- Folding leg under a drone's front motor; two a drone, 60,000 a year.
- Datum: the leg's pivot, a 2 mm steel pin across the arm; x outward along the arm, z up.
- The ground is 50.7 mm below.
- The leg's head turns in a slot 11 mm wide with its ceiling at z = 2.9. The slot's outer end leans 8° outward and passes the pivot at x = 2.9; the standing leg rests on it.
- Stowed, the leg lies flat under the arm, pointing inward; 59 mm of length is free there.
- A sprung tooth in the ceiling, straight above the pivot, 8.6 mm wide, with a 0.5 mm tip and 55° flanks, reaches down to z = 2.2. It should hold the leg in both positions.
- An uneven landing can put the drone's whole 8.5 N on one leg.
- Grass, gravel, 0 to 40 °C.

Weight should lock the leg, not fold it. Leaning 8° outward, the foot stands 50.7 × tan 8° = 7.1 mm outside the pivot, so 8.5 N presses the leg against the slot's end with 60 N mm. The tooth only has to deal with sideways knocks and with the stowed position.

For it, the round head has two notches 0.5 mm deep, one for each position, 98° apart. The tooth reaches 0.08 mm deeper than they do, so it stays pressed in and the leg doesn't rattle. The head is 10.8 mm wide, 0.1 mm clear of the slot on each side, and solid round the 2.1 mm pin hole.

Below the head the leg is a channel, 5.6 mm deep with 1.1 mm walls, open on the inner side. That is stiff for its mass and leaves the mould without a slide along its length. It widens to about 10.6 mm at the foot, whose sole is cut to lie flat on the ground. Glass-filled nylon, injection moulded, gives stiffness and stands up to gravel.

The model, in build123d:

```python
"""Front leg, drawn upright: the origin is its pivot, and it hangs along -z. In the arm it stands turned 8° outward about y."""

import math
from bisect import bisect
from collections import namedtuple
from itertools import accumulate
from build123d import *

SIDES = (1, -1)  # up, down
FAR = 120  # beyond the leg
GAP = 0.1  # small play, as on the pin's diameter
PIVOT = (60, -2)  # the arm's own fold hinge on the drone, not the leg's pivot
Arm = namedtuple("Arm", "origin angle rows motor lean line floor step splay band screws")
FRONT = Arm(origin=PIVOT, angle=-35.7, motor=(192.5, -107, 64), lean=(-2, 3), line=-4.8, floor=53.6, step=112, splay=8, band=74, screws=(24, 62, 102, 143),
            rows=[(9, -10.5, 0.7, 50.9, 67.1), (17, -11, 1.3, 50.8, 67.6), (32, -11.1, 1.5, 50.4, 69), (72, -11, 1.4, 50.6, 68.6),
                  (114, -10.7, 1.1, 50.8, 67.8), (141, -10.9, 1.1, 50.8, 67.2), (153, -13.6, 1.6, 50.8, 67), (163, -18.5, 3.2, 50.8, 66.8)])
FOOT_LINE = (1.8, 0.6, 0.25)
LEG_W, LEG_R, LEG_WALL, LEG_OUT, LEG_PLAY = 10.6, 2.8, 1.1, 3, 0.1
SLOT_W = 11
LEG_PIN_D = 2
CLICK_DEEP = 0.5
CLICK_PRELOAD = 0.1
CLICK_TIP = 0.5
CLICK_FLANK = 55
ALONG_Y = Plane((0, 0, 0), (0, 0, 1), (0, 1, 0))  # its u is z, its v is x


def tan(degrees):
    return math.tan(math.radians(degrees))


def outline(corners, z=0):
    """A closed wire through corners (u, v) or (u, v, radius)."""
    spots, ends = [Vector(c[0], c[1], z) for c in corners], []
    for k, (corner, here) in enumerate(zip(corners, spots)):
        back, on = (spots[k - 1] - here).normalized(), (spots[(k + 1) % len(spots)] - here).normalized()
        radius, half = corner[2] if len(corner) > 2 else 0, math.radians(back.get_angle(on)) / 2
        crown = here + (back + on).normalized() * (radius / math.sin(half) - radius) if radius else None
        ends.append((here + back * (radius / math.tan(half)), crown, here + on * (radius / math.tan(half))))
    edges = []
    for k, (start, crown, end) in enumerate(ends):
        if (start - ends[k - 1][2]).length > 1e-6:
            edges.append(Edge.make_line(ends[k - 1][2], start))
        if crown is not None:
            edges.append(Edge.make_three_point_arc(start, crown, end))
    return Wire(edges)


def inset(corners, by):
    """The corners of the outline that lies so far inside."""
    spots = [Vector(c[0], c[1]) for c in corners]
    hand = math.copysign(1, sum(a.cross(b).Z for a, b in zip(spots, spots[1:] + spots[:1])))
    moved = []
    for k, (corner, here) in enumerate(zip(corners, spots)):
        a, b = (here - spots[k - 1]).normalized(), (spots[(k + 1) % len(spots)] - here).normalized()
        spot = here + Vector(-a.Y - b.Y, a.X + b.X) * (hand * by / (1 + a.dot(b)))
        radius = max(corner[2] - by * math.copysign(1, hand * a.cross(b).Z), 0.2) if len(corner) > 2 and corner[2] else 0
        moved.append((spot.X, spot.Y, radius))
    return moved


def oblong(u0, u1, v0, v1, radius=0):
    return [(u0, v0, radius), (u1, v0, radius), (u1, v1, radius), (u0, v1, radius)]


def centred(u, v, wide, long, radius=0):
    return oblong(u - wide / 2, u + wide / 2, v - long / 2, v + long / 2, radius)


def both_sides(half):
    """An outline that is symmetric about x = 0, from its right half."""
    return [*half, *((-c[0], *c[1:]) for c in half[::-1] if c[0])]


def prism(corners, start, end, draft=0, on=Plane.XY):
    """The outline drawn from start to end along the plane's normal; it narrows by the draft on its way."""
    if not draft:
        return Solid.extrude(Face(on * outline(corners, start)), on.z_dir * (end - start))
    return Solid.make_loft([on * outline(corners, start), on * outline(inset(corners, abs(end - start) * tan(draft)), end)], True)


def peg(u, v, d, start, end, draft=0, on=Plane.XY):
    """A round boss, pin or hole from start to end; it narrows by the draft on its way."""
    high, foot = abs(end - start), Plane(on.from_local_coords((u, v, start)), on.x_dir, on.z_dir * math.copysign(1, end - start))
    return Solid.make_cone(d / 2, d / 2 - high * tan(draft), high, foot) if draft else Solid.make_cylinder(d / 2, high, foot)


def half_oval(x, y0, y1, base, crown, full=2.6):
    """The leg's section at x, from its base line to its crown, with draft."""
    y, half, high = (y0 + y1) / 2, (y1 - y0) / 2, crown - base
    lean, turns = tan(1.5) * abs(high), [k * math.pi / 400 for k in range(401)]
    rise = [abs(math.sin(t)) ** (2 / full) if 0 < k < 400 else 0 for k, t in enumerate(turns)]
    fine = [Vector(x, y + (half - lean * r) * math.copysign(abs(math.cos(t)) ** (2 / full), math.cos(t)), base + high * r) for t, r in zip(turns, rise)]
    run = [0, *accumulate((b - a).length for a, b in zip(fine, fine[1:]))]
    spots = [(bisect(run, s := run[-1] * k / 12) - 1, s) for k in range(1, 12)]
    points = [fine[0], *(fine[i] + (fine[i + 1] - fine[i]) * ((s - run[i]) / (run[i + 1] - run[i])) for i, s in spots), fine[-1]]
    ways = [Vector(0, -lean, way * high).normalized() * (run[-1] / 12) for way in SIDES]
    return Wire([Edge.make_spline(points, ways, parameters=list(range(13)), scale=False), Edge.make_line(points[-1], points[0])])


def even(rows, count):
    """Rows at even steps of x, on curves that pass through the given ones and never overshoot them."""
    steps = [b[0] - a[0] for a, b in zip(rows, rows[1:])]
    rates = [[(v - u) / h for u, v in zip(a, b)] for a, b, h in zip(rows, rows[1:], steps)]
    slopes = [rates[0], *([2 * p * q / (p + q) if p * q > 0 else 0 for p, q in zip(a, b)] for a, b in zip(rates, rates[1:])), rates[-1]]
    out = []
    for i in range(count):
        x = rows[0][0] + i * sum(steps) / (count - 1)
        k = min(bisect([r[0] for r in rows], x) - 1, len(steps) - 1)
        t, h = (x - rows[k][0]) / steps[k], steps[k]
        out.append([(1 + 2 * t) * (1 - t) ** 2 * a + t * (1 - t) ** 2 * h * p + t * t * (3 - 2 * t) * b + t * t * (t - 1) * h * q
                    for a, b, p, q in zip(rows[k], rows[k + 1], slopes[k], slopes[k + 1])])
    return out


def arm_place(arm, side=1):
    return Pos(side * arm.origin[0], arm.origin[1]) * Rot(0, 0, arm.angle if side > 0 else 180 - arm.angle)


def motor_place(arm, side=1):
    """The motor's mounting face; it leans forward and a little outward."""
    x, y, z = arm.motor
    return Pos(side * x, y, z) * Rot(arm.lean[1], -side * arm.lean[0], 0)


def motor_seat(arm):
    """The same on the arm, turned so that x runs along the arm."""
    return arm_place(arm).inverse() * motor_place(arm) * Rot(0, 0, arm.angle)


def leg_pivot(arm):
    return Vector(motor_seat(arm).position.X + LEG_OUT, arm.line, arm.floor - LEG_R - LEG_PLAY)


def click_tooth(height, grown=0):
    """Its section (x, z), with its tip at that height; grown, it is the notch in the leg's head."""
    half, rise = CLICK_TIP / 2 + grown, CLICK_DEEP + CLICK_PRELOAD + 2 * LEG_PLAY + 0.2
    return both_sides([(half, height - grown), (half + rise / tan(CLICK_FLANK), height + rise - grown)])


def leg_skin(arm, depth=0):
    """A channel that hangs along -z, its round back towards +x."""
    long = leg_pivot(arm).Z / math.cos(math.radians(arm.splay))
    rows = even([(0, 4.2), (12, 4.8), (25, LEG_W / 2 - 0.1), (long + 2, LEG_W / 2)], 6)
    channel = Solid.make_loft([Plane((0, 0, 0), (0, 0, -1), (1, 0, 0)) * half_oval(x, depth - w, w - depth, -LEG_R - depth, LEG_R - depth, 3) for x, w in rows])
    return channel - Pos(0, 0, 1.5 * depth - long) * Rot(0, -2 if depth else arm.splay, 0) * prism(centred(0, 0, FAR, FAR), 0, -FAR)


def leg_bore():
    return peg(0, 0, LEG_PIN_D + GAP, -30, 30, on=ALONG_Y)


def leg_notch(turn, reach=SLOT_W):
    """In the leg's head, where the tooth lies when the leg hangs so many degrees from upright."""
    return Rot(0, turn, 0) * prism(click_tooth(LEG_R - CLICK_DEEP, 0.02), -reach, SLOT_W / 2, on=Plane.XZ)


arm = FRONT

r, half, (high, wide, deep) = LEG_R - 0.02, SLOT_W / 2 - LEG_PLAY, FOOT_LINE
sole = Pos(0, 0, -leg_pivot(arm).Z / math.cos(math.radians(arm.splay)))
with BuildPart() as leg:
    add(leg_skin(arm))
    add(leg_skin(arm, LEG_WALL) - prism(centred(0, 0, 20, 20), -LEG_R, 5), mode=Mode.SUBTRACT)
    add(sole * prism(centred(0, 0, FAR, FAR), high, high + wide) - leg_skin(arm, deep), mode=Mode.SUBTRACT)
    add(prism([(-LEG_R + 0.2, -r), (-LEG_R + 0.2, r), (r, r, r - GAP), (r, -r, r - GAP)], -half, half, on=ALONG_Y))
    add([leg_bore(), leg_notch(arm.splay), leg_notch(-90)], mode=Mode.SUBTRACT)

result = leg.part
```
